A hoist drum stores 75 m of 5 mm wire rope in eleven layers on a barrel 170 mm across and 50 mm wide. One of these parts closes each end of the barrel, so 100 a year are needed.

- It is welded to the barrel (5 mm wall) and to a 40 mm shaft, and passes torque between them: up to 280 N m for the drum, when the brake holds.
- The full coil is 280 mm across. Rope must not climb over the edge.
- A fixed ring of 316 mm inside diameter surrounds the drum; the rope must not slip between.
- The rope ends in a pressed stop, 12 mm across and 10 mm long. It has to be hooked in just above the barrel without tools.
- 19 mm is free behind the part.
- The closed barrel must be able to breathe during welding and coating.

Two gaps set the diameter. At 310 mm the flange stands 15 mm, three rope diameters, above the full coil, and leaves 3 mm to the ring, less than the rope's 5 mm.

Eleven layers wedge the flanges apart. I use 6 mm plate in S355, whose yield is half as high again as mild steel's at the same weight. The side pressure is still to be proved on a loaded drum.

The rope's end goes into a keyhole: a 14 mm hole passes the stop, and a 6.5 mm slot, 96 mm from the axis, holds it from behind. Pull keeps it there.

Five 38 mm holes on a 50 mm radius vent the barrel and save about 0.27 kg. Between them 20.8 mm of metal remains, 40.5 mm from the axis, so half the braking torque gives only 140,000 / 40.5 / (5 × 20.8 × 6) = 5.5 MPa of shear.

The 40.3 mm bore slips over the shaft for welding. Everything is laser-cut in one go.

The model, in build123d:

```python
"""Drum flange."""

from build123d import *

DRUM_FLANGE_D = 310
DRUM_FLANGE_T = 6
ROPE_HOLE, ROPE_HOLE_R, KEYHOLE_D, KEYHOLE_L = 6.5, 96, 14, 16  # the rope's end stop goes through the keyhole and hooks behind its slot
DRUM_HOLE_D, DRUM_HOLE_R, DRUM_HOLES = 38, 50, 5
SHAFT_D = 40
UP = (Align.CENTER, Align.CENTER, Align.MIN)

with BuildPart() as flange:
    Cylinder(DRUM_FLANGE_D / 2, DRUM_FLANGE_T, align=UP)
    Hole(SHAFT_D / 2 + 0.15)
    with PolarLocations(DRUM_HOLE_R, DRUM_HOLES):
        Hole(DRUM_HOLE_D / 2)  # these also vent the barrel
    with BuildSketch():
        with Locations((ROPE_HOLE_R, -KEYHOLE_L / 2)):
            SlotCenterToCenter(KEYHOLE_L, ROPE_HOLE, rotation=90)
        with Locations((ROPE_HOLE_R, -KEYHOLE_L)):
            Circle(KEYHOLE_D / 2)
    extrude(amount=DRUM_FLANGE_T, mode=Mode.SUBTRACT)

result = flange.part
```
